The body of a surgical wire drill is a square aluminium bar. In one side is a hole through which a service engineer reaches the set screw that joins motor and spindle. It must be shut in use. The opposite side gets the same cover.

Datum: the drill's axis, z along it, x across the covered face.

- The body is 42 mm square from z = 44 to 166, and its long edges are rounded to 3 mm.
- The access hole is 5.5 mm across, at x = 0, z = 65.
- Each face has M2 threads 6 mm deep at x = ±12, z = 58 and 158.
- Saline, blood and disinfectant reach the outside. There is no load beyond wiping.
- 80 a year, two to a drill.

This is a lid with nothing to carry, so 1 mm aluminium sheet will do, laser-cut and anodised.

Its width follows from the body: 42 mm less the two 3 mm edge radii leaves a flat of 36 mm, and the cover takes all of it without overhanging the curve. It runs from z = 45 to 165, 1 mm short of each end.

Over the access hole the metal laps at least 15 mm to the sides and 17 mm toward the lower end. The two lower screws sit about 14 mm from the hole's centre and press the sheet down close to it.

That keeps out a splash but does not seal: between bare metal faces, saline, blood and disinfectant would creep under the sheet and through the hole to motor and spindle. So both covers are bedded in neutral-cure silicone: a 1 mm bead just inside the edge, and a touch under each screw head. A second 1 mm bead runs round the access hole in a ring 16 mm across. Squeezed to 0.1 mm it spreads about 8 mm wide, which stays clear of the hole and the screws; a 2 mm bead would spread four times as far and run into the hole. The silicone cures for a day before the drill is wiped, and is renewed whenever a cover comes off.

Four 2.4 mm holes fit the M2 threads. They are symmetrical about the drill's axis, so the same piece serves on either face when it is turned round the drill.

The part in FreeCAD (millimetres):

```python
"""Drill cover. One on each side; the far one shuts the hole for the spindle's set screw."""

import FreeCAD as App
import Part
from FreeCAD import Vector

DRILL_W = 42
DRILL_Z = (44, 166)
DRILL_COVER_T = 1
DRILL_COVER_SCREWS = (12, (58, 158))
CLEAR = {2: 2.4, 3: 3.4, 4: 4.5, 5: 5.5, 6: 6.6, 8: 9, 10: 11}


def grid(a, b):
    return [(u, v) for u in a for v in b]


def both(size, middle=0):
    return middle - size, middle + size


DRILL_COVER_HOLES = grid(both(DRILL_COVER_SCREWS[0]), DRILL_COVER_SCREWS[1])

# Bedded on the body in neutral-cure silicone: along its edge, round the access hole and under the screw heads

x = both(DRILL_W / 2 - 3)
z = (DRILL_Z[0] + 1, DRILL_Z[1] - 1)
outer_y = -DRILL_W / 2 - DRILL_COVER_T

part = Part.makeBox(x[1] - x[0], DRILL_COVER_T, z[1] - z[0], Vector(x[0], outer_y, z[0]))
corners = [e for e in part.Edges if e.BoundBox.YLength > DRILL_COVER_T / 2]
part = part.makeFillet(1, corners)

holes = [
    Part.makeCylinder(CLEAR[2] / 2, DRILL_COVER_T + 2, Vector(u, outer_y - 1, v), Vector(0, 1, 0))
    for u, v in DRILL_COVER_HOLES
]
part = part.cut(Part.makeCompound(holes))

result = part
Part.show(result)
```
